A wheeled robot cabinet is set down on a floor frame and must not lift or twist when the arm brakes. This part presses one of its feet down, with at least 2 kN. The foot is a Ø40 pad with an M16 spindle rising from it; the pad's top is 25 mm above the floor. Beside it lies a flat steel bar, 60 mm wide, with its top at 22 mm and its middle line 65 mm from the spindle's axis. Threads up to M8 can be put anywhere along that line. Plate thicknesses vary by some tenths. The part goes on from the side with the foot already down, and comes off every few weeks with a hand spanner. Make 200 a year.

A strap clamp suits heights that vary: it rests on a heel, its bolts pull in the middle, and its nose finds the pad.

It is laser-cut from 15 mm S235. The underside is milled away by 3 mm except for a 10 mm heel strip, so only heel and nose touch. A 17 mm slot, open at the nose, passes the M16 spindle from the side.

Two M8 bolts, 50 mm apart, give about 6.25 kN each at 10 N m. With the heel 25 mm behind them and the pad's centre 65 mm ahead, the pad gets 12.5 x 25/90 = 3.5 kN. If the clamp bears on the heel's front edge and the pad's far edge, the pad still gets 2.4 kN.

The weakest section runs through the Ø10 bolt holes: 70 x 12 mm, 1,680 mm³. It sees 135 MPa, or 165 if the heel's back edge and the pad's far edge bear, against a yield of 235.

The part in OpenSCAD (millimetres):

```openscad
/*
Foot clamp.

A strap clamp, without which the arm would turn and tip the cabinet. It rocks on its heel until its nose meets the pad, however thick the plates are:
two bolts at 10 N m press that pad down with 3.5 kN, and the four feet then hold 1470 N m of yaw. Here z = 0 is the top of the flat bar, 22 above the floor.
*/

$fn = 96;
eps = 0.01;

FOOT_Y = 360;
CROSSBAR = [600, 60];
CROSSBAR_Y = 425;
CROSSBAR_BOLT = 8;
CLAMP_BOLT_X = 25;
CLAMP_WIDTH = 90;
CLAMP_T = 15;
CLAMP_NOSE = 22;  // the nose reaches past the foot's spindle
CLAMP_SLOT = 17;
CLAMP_HEEL = 10;
CLAMP_RELIEF = 3;

HEEL_R = 4;
NOSE_R = 8;
SLOT_MOUTH_R = 3;
SLOT_END_R = 8;

half = CLAMP_WIDTH / 2;
heel = -CROSSBAR[1] / 2;
foot = CROSSBAR_Y - FOOT_Y;
slot = CLAMP_SLOT / 2;
nose = foot + CLAMP_NOSE;

module strap() {
    hull()
        for (side = [-1, 1]) {
            translate([side * (half - HEEL_R), heel + HEEL_R]) circle(HEEL_R);
            translate([side * (half - NOSE_R), nose - NOSE_R]) circle(NOSE_R);
        }
}

// Open toward the nose, with a rounded mouth.
module spindle_slot() {
    hull() {
        for (side = [-1, 1])
            translate([side * (slot - SLOT_END_R), foot - slot + SLOT_END_R]) circle(SLOT_END_R);
        translate([-slot, foot]) square([CLAMP_SLOT, CLAMP_NOSE + eps]);
    }
    for (side = [0, 1])
        mirror([side, 0])
            difference() {
                translate([slot - eps, nose - SLOT_MOUTH_R])
                    square([SLOT_MOUTH_R + eps, SLOT_MOUTH_R + eps]);
                translate([slot + SLOT_MOUTH_R, nose - SLOT_MOUTH_R]) circle(SLOT_MOUTH_R);
            }
}

// About its bolts; y runs toward the foot.
module foot_clamp_panel() {
    difference() {
        strap();
        spindle_slot();
        for (side = [-1, 1])
            translate([side * CLAMP_BOLT_X, 0]) circle(d = CROSSBAR_BOLT + 2);
    }
}

module foot_clamp() {
    difference() {
        linear_extrude(CLAMP_T) foot_clamp_panel();
        translate([-CLAMP_WIDTH, heel + CLAMP_HEEL, -eps])
            cube([2 * CLAMP_WIDTH, 2 * CLAMP_WIDTH, CLAMP_RELIEF + eps]);
    }
}

foot_clamp();
```
